- Drives a strain wave reducer at up to 7,300 rpm, 0.4 N m rated. A fixed 16 mm cable tube runs through it.
- All heights are from the rear end; the front end is at 56.5 mm.
- Ball bearings, 25 mm bore: 6.8 to 13.8 and 35.2 to 42.2 mm. Their inner rings are 28.8 mm outside.
- Flexible bearing, 30.3 mm bore, 15.3 to 21.8 mm. Its ring, 1.25 mm thick, must be held oval, 0.22 mm out at two lobes and in between them. Its cage starts at 34.3 mm across. It goes on from the rear; a loose collar fills the gap to the rear ball bearing.
- Seal lips for 25 mm run within 0 to 6 and 44 to 50 mm.
- Customer's hub: 25 mm H7, over the last 6 mm, held by three radial M3 screws at 120 degrees, 2.5 mm from the end. Belt pull there: 92 N.
- Our grinder follows only round faces. 3,000 a year.

Cam and shaft are one piece, so the oval and both journals can be ground between the same centres. A separate cam ring would be only 2.4 mm thick at its flats. The shaft is turned from tempered 42CrMo4 bar.

The bore is 19 mm, 1.5 mm clear of the tube all round. Journals are 25.01 mm, for a light press; the ends are 24.98 mm, so the bearings slide over them and the hub fits.

The cam measures 30.75 by 29.87 mm and is drawn as an ellipse. Our grinder cannot follow it: the wheel would have to move in and out by 0.44 mm twice a turn. So we grind only the round faces, and all 3,000 shafts a year go out to a shop with a CNC cam grinder, which holds the shaft between the same centres. That adds the shop's price and a trip to each batch. A 1 mm relief at its shoulder lets the wheel run out, and a cone at the other end leads the bearing on. The shoulder is 33 mm across: it backs the ring and stays inside the cage.

Ahead of it the shaft drops to 28 mm, which stops the front bearing on its inner ring only. An undercut clears the wheel there too.

The seal tracks are hardened against the lips. Three M3 threads pass through the 3 mm wall.

The part in build123d (millimetres):

```python
"""Input shaft."""

import math
from build123d import *

EDGE = 0.3
LEAD_IN = 0.5
ROOT_R = 0.5
HOLE_EDGE = 0.2
PRESS = 0.01  # under the three ball bearings, k5 on the journals
BOLT_D = 3
BEARING_BORE = 25
BEARING_W = 7
SEAL_W = 6
WASHER_ROOM = 1
WEB_T = 0.8
REAR_BOSS_H = 8.5
REAR_PLATE_T = 5.5
COVER_BOSS_H = 5.5
COVER_PLATE_T = 4
WAVE = 0.22  # how far the cam's lobes stand out from its mean radius, and its flats lie in
SPLINE_T = 6.5
BRIM_T = 3
RING_H = 16
RING_STEP = 1
FLEX_BEARING_BORE, FLEX_BEARING_W = 30.3, 6.5
SHAFT_L, SHAFT_BORE = 56.5, 19
SHAFT_D = BEARING_BORE - 0.02  # 25 h7 for the user's pulley or coupling
JOURNAL_D = BEARING_BORE + PRESS
CAM_D = FLEX_BEARING_BORE + PRESS  # the oval's mean; bearings and gears are gauged and matched into sets, which sets the mesh
CAM_BLANK_D = CAM_D + 2 * WAVE + 0.1  # the round that the oval is ground from
CAM_END_D, CAM_END_W = 29.5, 1  # a lead-in at one end of the cam, and a relief for the grinding wheel at the other
SHOULDER_D, SHOULDER_T = 33, 1.5  # backs the flexible bearing
ABUTMENT_D = 28
UNDERCUT_D, UNDERCUT_W = 24.6, 1.6  # lets the grinding wheel run out
COLLAR_T = 1.5
STUB_HOLES, STUB_HOLE_ANGLE, STUB_HOLE_SETBACK = 3, 48, 2.5
Z_SPLINE = REAR_BOSS_H + REAR_PLATE_T
Z_INNER = Z_SPLINE + SPLINE_T
Z_RING = Z_INNER + RING_STEP
Z_BRIM = Z_RING + RING_H
Z_COVER = Z_BRIM + BRIM_T
Z_FACE = Z_COVER + COVER_PLATE_T
Z_BOSS = Z_FACE + COVER_BOSS_H
Z_REAR_BEARING = SEAL_W + WEB_T
Z_COLLAR = Z_REAR_BEARING + BEARING_W
Z_CAM = Z_COLLAR + COLLAR_T
Z_SHOULDER = Z_CAM + FLEX_BEARING_W
Z_WASHER = Z_BOSS - SEAL_W - WEB_T - WASHER_ROOM
Z_TOP_BEARING = Z_WASHER - BEARING_W
SHAFT_SECTION = [
    (SHAFT_BORE, 0, chamfer, EDGE),
    (SHAFT_D, 0, chamfer, LEAD_IN),
    (SHAFT_D, SEAL_W),
    (JOURNAL_D, Z_REAR_BEARING),
    (JOURNAL_D, Z_CAM, fillet, ROOT_R),
    (CAM_END_D, Z_CAM),
    (CAM_BLANK_D, Z_CAM + CAM_END_W),
    (CAM_BLANK_D, Z_SHOULDER - CAM_END_W),
    (CAM_END_D, Z_SHOULDER - CAM_END_W),
    (CAM_END_D, Z_SHOULDER),
    (SHOULDER_D, Z_SHOULDER),
    (SHOULDER_D, Z_SHOULDER + SHOULDER_T, chamfer, EDGE),
    (ABUTMENT_D, Z_SHOULDER + SHOULDER_T, fillet, ROOT_R),
    (ABUTMENT_D, Z_TOP_BEARING),
    (UNDERCUT_D, Z_TOP_BEARING, fillet, ROOT_R),
    (UNDERCUT_D, Z_TOP_BEARING + UNDERCUT_W / 2),
    (JOURNAL_D, Z_TOP_BEARING + UNDERCUT_W),
    (JOURNAL_D, Z_WASHER),
    (SHAFT_D, Z_BOSS - SEAL_W),
    (SHAFT_D, SHAFT_L, chamfer, LEAD_IN),
    (SHAFT_BORE, SHAFT_L, chamfer, EDGE),
]


def half_section(corners):
    """The sketch of a turned piece, right of its axis."""
    with BuildSketch(Plane.XZ) as sketch:
        with BuildLine():
            Polyline(*[(d / 2, z) for d, z, *_ in corners], close=True)
        make_face()
        for d, z, *edge in corners:
            if edge:
                break_edge, size = edge
                break_edge(sketch.vertices().sort_by_distance((d / 2, z, 0))[0], size)
    return sketch.sketch


def polar(radius, angle):
    return radius * math.cos(math.radians(angle)), radius * math.sin(math.radians(angle))


def circle_of(count, first=0):
    return [first + k * 360 / count for k in range(count)]


def on_rim(d, angle, z):
    """A place on a round face, looking outward."""
    return Plane((*polar(d / 2, angle), z), z_dir=(*polar(1, angle), 0))


def oval(d):
    """Half axes of a ring of diameter d on the cam; the lobes lie on X."""
    return d / 2 + WAVE, d / 2 - WAVE


with BuildPart() as shaft:
    revolve(half_section(SHAFT_SECTION), Axis.Z)
    # Oval cam, ground by a shop with a CNC cam grinder
    with BuildSketch(Plane.XY.offset(Z_CAM)):
        Circle(SHOULDER_D)
        Ellipse(*oval(CAM_D), mode=Mode.SUBTRACT)
    extrude(amount=FLEX_BEARING_W - CAM_END_W, mode=Mode.SUBTRACT)
    # Radial M3 threads for the user's pulley or coupling
    with Locations(*[on_rim(SHAFT_D, a, SHAFT_L - STUB_HOLE_SETBACK) for a in circle_of(STUB_HOLES, STUB_HOLE_ANGLE)]):
        CounterSinkHole(BOLT_D / 2, BOLT_D / 2 + HOLE_EDGE, SHAFT_D / 4, 90)

result = shaft.part
```
